Close the gap between two skirts at a corner of the robot, at ankle height, with something that staff can pull off by hand to reach the controls behind.

Datum: the upright line where the two skirts' outer faces would meet, and the floor. One skirt stops 43 mm from that line, the other 50 mm. Their band runs from height 144 to 185 at its back, 39 mm in from the faces. From there its top slopes down outward at 4°, to about 183 where an 11 mm radius along its top edge begins. Behind the outer 4 mm, both skirt ends are cut back at 45°. Inside the corner is a level steel shelf, its top at height 164. It is 44 mm wide, square to the corner's diagonal, and its free part lies 31 to 60 mm in from the line. Under the shelf a charge socket begins 40 mm in. Above the shelf a switch's knob begins 64 mm in and reaches above the band. Expect kicks, trolley wheels and cleaning cloths. No tool may be needed to remove it. We need 200 a year, in grey and easy to wipe.

It is a small hollow corner with posts inside, wanted 200 times a year, so I have it laser-sintered in PA12. That needs no mould, and nylon takes kicks without cracking. Grey paint makes its surface easy to wipe.

The wall is 3 mm. The faces stop 1 mm short of each skirt, and the top is level at 184 mm. That is too high: the skirts' shoulders slope down to 183 mm at their radius, so the cover stands 1 mm proud there, where a cloth can catch. Its top must come down to 183 mm before it is made. The top edge repeats their 11 mm radius, and the upright corner is rounded to 40 mm, which is kinder to ankles. Behind the face the ends run at 45°, parallel to the skirts' own cuts.

Two 12 mm posts, 20 mm apart, reach down from the roof to the front of the shelf at 164 mm. Each has a pocket 8.3 mm wide and 3 mm deep for a glued magnet, so the posts set the height and the magnets only hold.

CAD program (FreeCAD, mm):

```python
"""Corner cover. The origin lies on the floor under the robot's middle; the upright line where the skirts' faces would meet stands at x = -265, y = -420.

The cover pulls off by hand and leaves a way 60 wide to the controls behind.
"""

import math

import FreeCAD as App
import Part
from FreeCAD import Vector

WALL = 3  # of the cover
SKIRT_X = 265
SKIRT_Y = 420
SKIRT_R = 11
BAND_LOW_Z = 140
BAND_TOP_Z = 185
SIDE_SKIRT_ENDS, END_SKIRT_ENDS = (-340, 370), (-222, 186)
MITRE_FROM = 4
STEEL = 4
SCANNER_AT = (233, -388)
SHELF_Z = 160
MAGNETS, MAGNET_D, MAGNET_T = [(-10, -7), (10, -7)], 8, 3  # under each corner cover


def rods(d, z, points, placement):
    """Feature: round bars over a range of a placement's z axis."""
    return [Part.makeCylinder(d / 2, z[1] - z[0], placement.multVec(Vector(px, py, z[0])))
            for px, py in points]


def pad(wire, z):
    """Feature: a closed outline at z = 0 extruded over a range of z."""
    face = Part.Face(wire)
    face.translate(Vector(0, 0, z[0]))
    return face.extrude(Vector(0, 0, z[1] - z[0]))


x, y, top = END_SKIRT_ENDS[0] - 1, -SIDE_SKIRT_ENDS[1] - 1, BAND_TOP_Z - 1
front, side, reach = MITRE_FROM + 0.4 - SKIRT_Y, MITRE_FROM + 0.4 - SKIRT_X, 25


def body(depth):
    """The skirts' rounded corner, set in by a depth."""
    left, low, radius = -SKIRT_X + depth, -SKIRT_Y + depth, 40 - depth
    a = Vector(x + reach, y + reach, 0)
    b = Vector(left, y + reach, 0)
    c = Vector(left, low + radius, 0)
    bend = radius * (1 - math.sqrt(0.5))
    middle = Vector(left + bend, low + bend, 0)
    d = Vector(left + radius, low, 0)
    e = Vector(x + reach, low, 0)
    wire = Part.Wire([
        Part.makeLine(a, b),
        Part.makeLine(b, c),
        Part.Arc(c, middle, d).toShape(),
        Part.makeLine(d, e),
        Part.makeLine(e, a),
    ])
    solid = pad(wire, (BAND_LOW_Z + 4 - depth, top - depth))
    edges = [edge for edge in solid.Edges
             if edge.BoundBox.ZMin > top - depth - 0.1
             and edge.CenterOfMass.x < x + reach - 1
             and edge.CenterOfMass.y < y + reach - 1]
    return solid.makeFillet(SKIRT_R - depth, edges)


cover = body(0).cut(body(WALL))

points = [(-SKIRT_X - 1, -SKIRT_Y - 1), (x, -SKIRT_Y - 1), (x, front), (x + 20, front + 20),
          (side + 17, y + 17), (side, y), (-SKIRT_X - 1, y)]
outline = Part.makePolygon([Vector(px, py, 0) for px, py in points + points[:1]])
cover = cover.common(pad(outline, (0, top + 1)))

corner = App.Placement(Vector(-SCANNER_AT[0], SCANNER_AT[1], 0), App.Rotation(Vector(0, 0, 1), 315))
cover = cover.fuse(rods(MAGNET_D + 4, (SHELF_Z + STEEL, top - 2), MAGNETS, corner))
cover = cover.cut(rods(MAGNET_D + 0.3, (SHELF_Z, SHELF_Z + STEEL + MAGNET_T), MAGNETS, corner))

result = cover.removeSplitter()
Part.show(result)
```
